- Holds the side wall of a tall display screen to a steel frame post behind it; three on each side.
- Datum: centre of a 9 mm hole in the screen wall, on the wall's inner face. x is inward, y to the rear.
- Screen wall: 2.5 mm aluminium sheet, rear edge at y = 27.
- Post: 40 mm square steel tube with a 1.5 mm wall, middle at x = 65.5, front face at y = 103.
- A second sheet lies against the wall's inside from y = −19 forward.
- The screen must come off with hand tools.
- Loads: 750 N fore and aft from someone shoving the screen's top, about 50 N of weight, and shocks from struck balls.
- Outdoor dew and dust.
- 240 a year.

The post's outer side stands 45.5 mm further in than the screen's wall, so the bracket has to step sideways. Two bends in a 50 mm wide strip of 5 mm S235 make that step. It is laser cut, folded, welded to the post and coated with the frame.

The front leg lies flat on the screen's wall and has a 9 mm hole for an M8 bolt. It ends at y = −16, 3 mm short of the other sheet. The rear leg lies flat on the post's outer side and runs back to y = 140, where the post's rear corner begins to round. It is welded along both of the post's corners there.

A fore-and-aft push bends the web between the legs. The screen's end is held by one bolt in 2.5 mm aluminium. If it turns, the moment at the rear leg is as much as 750 N × 45.5 = 34.1 N m. The section modulus is 50 × 5² / 6 = 208 mm³, so the stress is 164 MPa against 235 MPa. At 4 mm it would be 256 MPa, and the bracket would bend.

The post's 1.5 mm wall decides where the rear leg goes. A leg welded edge-on to the middle of the front face would bend that wall. Even with both ends held, the moment there would be 750 N × 65.5 / 2 = 24.6 N m. Half goes to each side of the weld: 12.3 N m on 50 × 1.5² / 6 = 18.8 mm³ is 655 MPa. If twice that height of wall shares it, it is still about 330 MPa, so the wall would yield.

At the corners, the front and rear walls take the moment lengthwise, one pulled and the other pushed: 34.1 N m / 34 mm = 1.0 kN on 50 × 1.5 = 75 mm², which is 13 MPa. This also pushes the tube out of square and bends its corners, each with at most an eighth of the moment, 4.3 N m. Shared by twice the bracket's height, as above, that is about 114 MPa, so the post holds. Ball shocks come on top. They and the weld have to be tested.

CAD program (OpenSCAD, mm):

```openscad
// Screen bracket. For the left side, about its bolt.

$fn = 96;

CLEAR_8 = 9;  // clearance hole
HALF = 20;
SIDE_X = 352;
FRONT_Y = 220;
POST_R = 3;  // outer radius of the post's corners
SCREEN_HALF = 420;
SCREEN_RAIL_T = 2.5;
SCREEN_RAIL_D = 124;
SCREEN_INSIDE = SCREEN_HALF - SCREEN_RAIL_T;
BRACKET_Y = 97;
BRACKET_T = 5;
BRACKET_H = 50;

// The rear leg lies on the post's outer side and ends where the post's rear corner begins to round
step = SCREEN_INSIDE - SIDE_X - HALF - BRACKET_T;
bend = SCREEN_RAIL_D - BRACKET_Y + 4;
rear = FRONT_Y + HALF - POST_R - BRACKET_Y;
front = -16;

// Points of an arc about c, from angle a to angle b
function arc(c, r, a, b, n = $fn / 4) =
    [for (i = [0:n]) let (w = a + (b - a) * i / n) c + r * [cos(w), sin(w)]];

// The section of the folded sheet: t is its thickness, r the inside radius
module folded(t, r) {
    rear_bend = [step - r, bend + r];
    front_bend = [t + r, bend - t - r];
    polygon(concat(
        [[step, rear]],
        arc(rear_bend, r, 0, -90),
        arc(front_bend, r + t, 90, 180),
        [[0, front], [t, front]],
        arc(front_bend, r, 180, 90),
        arc(rear_bend, r + t, -90, 0),
        [[step + t, rear]]
    ));
}

difference() {
    linear_extrude(BRACKET_H, center = true)
        folded(BRACKET_T, BRACKET_T);
    rotate([0, 90, 0])
        cylinder(d = CLEAR_8, h = 20, center = true);
}
```
